A standard M6 nut, 10 mm across flats, clamps a fork plate on a pivot shaft with 9 kN. The trouble is that the shaft's 7 mm journal runs 0.3 mm past the plate's face, with a 0.5 mm lead-in after it, so the nut would stop on the shaft instead of the plate. I need something to go between plate and nut.

Taking the plate's face as zero, the shaft's thread starts at 2.8 mm and ends at 8.5 mm, and the nut is 5.2 mm high. The plate's eye is 14 mm across. Everything turns together, in dry indoor air. Each wrist has six of these places, which makes 1,200 a year.

A plain ring carries the nut's force past the end of the journal. Its bore is 7.1 mm, so it slips over the 7 mm journal with 0.1 mm of play. At 2.5 mm long it holds the nut 1.7 mm clear of the lead-in, which ends at 0.8 mm. The nut's outer face is then at 7.7 mm, so the shaft still shows 0.8 mm beyond it.

The outside is 10 mm, the same as the nut's flats. The ring's section is 38.9 mm2, and 9 kN gives 231 MPa. The nut's face is bevelled and may bear only out to 8.9 mm, which leaves 22.6 mm2 and gives 398 MPa there. Quenched and tempered 42CrMo4 yields above 700 MPa, so there is no lasting shortening that would slacken the nut.

It is turned from bar and ground to length, which keeps the faces parallel and the nut square on the shaft. Nickel plating protects it.

The part in OpenSCAD (millimetres):

```openscad
// Plain spacer. One lies under each hub nut

$fn = 96;

PIVOT_D = 7;  // the journal's diameter, which is the bore of the pivot's bearings
SPACER_PLAY = 0.1;
PLAIN_D = 10;
PLAIN_L = 2.5;

outer = PLAIN_D;
bore = PIVOT_D + SPACER_PLAY;

eps = 0.01;

difference() {
    cylinder(d = outer, h = PLAIN_L);
    translate([0, 0, -eps])
        cylinder(d = bore, h = PLAIN_L + 2 * eps);
}
```
